At the foot of each spray rod on a crop drone, a sealed 180 W motor, 31 mm across and 21 mm long, spins an 86 mm disc, and it needs a housing that holds it, cools it and brings the liquid to the disc. Measured down from the housing's rim, a spigot of 31.9 mm enters by 8 mm and is held by two M3 screws from opposite sides at 4 mm; the motor's face points down at 30 mm, with two M3 threads 19 mm apart and a 6 mm shaft, and the disc's hub begins at 45 mm, with its catching surface between radii of 5.3 and 16 mm. Liquid arrives by an M5 elbow with 5 mm of thread; crop chemicals wet everything, and 1,200 are needed a year.

The part is a cup: round, open at the top, with a floor for the motor. I turn it from 6061-T6 bar, because aluminium carries the motor's heat outward, and anodise it clear against the chemicals.

It is 42 mm across and 40 mm long. The 32 mm bore takes spigot and motor. Six grooves, 2 mm wide and 3 mm deep, add about 80 % to the plain cylinder's surface and still leave a 2 mm wall.

The floor is 10 mm thick so that it can hold the liquid's way as well. The elbow screws into its side at mid-thickness, with 2.5 mm of metal above and below the thread. From there a 3 mm hole drops the liquid at a radius of 11 mm, in the middle of the disc's catching surface. The motor's screws come up through the floor a quarter turn away, clear of that channel. The shaft passes an 8 mm hole.

The part in build123d (millimetres):

```python
"""Atomiser housing. A finned cup for the motor. Liquid enters at its side and drops through the floor onto the disc."""

from build123d import *

ATOMISER_TOP = 410
ATOMISER_FLOOR = 440
ATOMISER_END = 450
NIPPLE_Z, FEED_R, ATOMISER_SCREW_Y, NECK_SCREW_Z = 445, 11, 9.5, 414
X, Y, Z = Vector(1, 0, 0), Vector(0, 1, 0), Vector(0, 0, 1)
BOTH = (1, -1)


def outline(*points):
    """A flat face through points (x, y) or (x, y, corner radius)."""
    if sum(a[0] * b[1] - b[0] * a[1] for a, b in zip(points, points[1:] + points[:1])) < 0:
        points = points[::-1]
    face = Face(Wire.make_polygon([p[:2] for p in points]))
    for x, y, radius in (p for p in points if len(p) == 3):
        face = face.fillet_2d(radius, [face.vertices().sort_by_distance((x, y, 0))[0]])
    return face


def turned(*profile, at=Location(), mode=Mode.ADD):
    """Revolves a profile of (radius, z) about the z axis of a place."""
    add(at * Solid.revolve(Plane.XZ * outline(*profile), 360, Axis.Z), mode=mode)


def rod(at, along, d, length, mode=Mode.ADD):
    add(Solid.make_cylinder(d / 2, length, Plane(origin=at, z_dir=along)), mode=mode)


def drilled(at, along, d, depth):
    rod(at, along, d, depth, Mode.SUBTRACT)


PITCH = {3: 0.5, 4: 0.7, 5: 0.8, 6: 1, 8: 1.25}


def tapped(at, along, d, depth):
    """A blind thread, with its core hole three pitches deeper."""
    drilled(at, along, d, depth)
    drilled(at, along, d - PITCH[d], depth + 3 * PITCH[d])


ATOMISER_R, HOUSING_L, FIN_GROOVES, FIN_GROOVE = 21, ATOMISER_END - ATOMISER_TOP, [-9 - 3.5 * k for k in range(6)], (2, 18)
ATOMISER_BORE = [(16.5, 0), (16, -0.5), (16, ATOMISER_TOP - ATOMISER_FLOOR), (4, ATOMISER_TOP - ATOMISER_FLOOR)]
ATOMISER_HOLES = [
    *(((0, k * ATOMISER_R, ATOMISER_TOP - NECK_SCREW_Z), Y * -k, 3.4, 7, False) for k in BOTH),
    *(((0, k * ATOMISER_SCREW_Y, -HOUSING_L), Z, 3.4, 12, False) for k in BOTH),
    ((FEED_R, 0, -HOUSING_L), Z, 3, ATOMISER_END - NIPPLE_Z, False),
    ((ATOMISER_R, 0, ATOMISER_TOP - NIPPLE_Z), -X, 5, ATOMISER_R - FEED_R, True),
]

r, (width, root) = ATOMISER_R, FIN_GROOVE
fins = [p for z in FIN_GROOVES for p in ((r, z), (root, z), (root, z - width), (r, z - width))]
with BuildPart() as part:
    turned((r - 0.5, 0), (r, -0.5), *fins, (r, -HOUSING_L), (4, -HOUSING_L), *ATOMISER_BORE[::-1])
    for *hole, threaded in ATOMISER_HOLES:
        (tapped if threaded else drilled)(*hole)

result = part.part
```
